Four of these hold a heater plate off the acrylic back wall of a gas-tight chamber, each carrying about 3.5 N of weight at 65 mm from the wall. One end meets the wall, which mustn't be pierced; on the other, 44 mm out, sits a ceramic spacer of 10 mm outside diameter and 20 mm length, whose central M4 screw reaches 8 mm into the part. The gas around it is moist and at about 40 °C, the plate beyond the spacer reaches 80 °C, and 400 are needed a year.

Since the wall can't be drilled, the part has to be bonded, and acrylic takes solvent cement on an acrylic wall. I saw it from 20 mm round bar, 44 mm long, so the only other work is one M4 hole.

The diameter gives the joint 314 mm². The weight bends it with 3.5 x 65 = 228 N mm, and over a section modulus of 785 mm³ that is 0.3 MPa, which cement carries easily. It also leaves 8 mm of wall round the thread and a seat wider than the spacer.

The hole is 14 mm deep for 8 mm of screw, so the screw can't bottom before it clamps. The remaining 30 mm stay solid down to the wall.

The model, in build123d:

```python
"""Duct post."""

from build123d import *

M4 = 4
POST_D = 20
POST_H = 64
POST_TAP = 14
HEAT_BREAK = 20
LOW = (Align.CENTER, Align.CENTER, Align.MIN)


def holes(places, d, depth=None):
    with Locations(*places):
        Hole(d / 2, depth)


def boss(place, d, h, mode=Mode.ADD):
    with Locations(place):
        Cylinder(d / 2, h, align=LOW, mode=mode)


height = POST_H - HEAT_BREAK
d = POST_D

with BuildPart() as post:
    boss((0, 0), d, height)
    holes([(0, 0, height)], M4, POST_TAP)

result = post.part
```
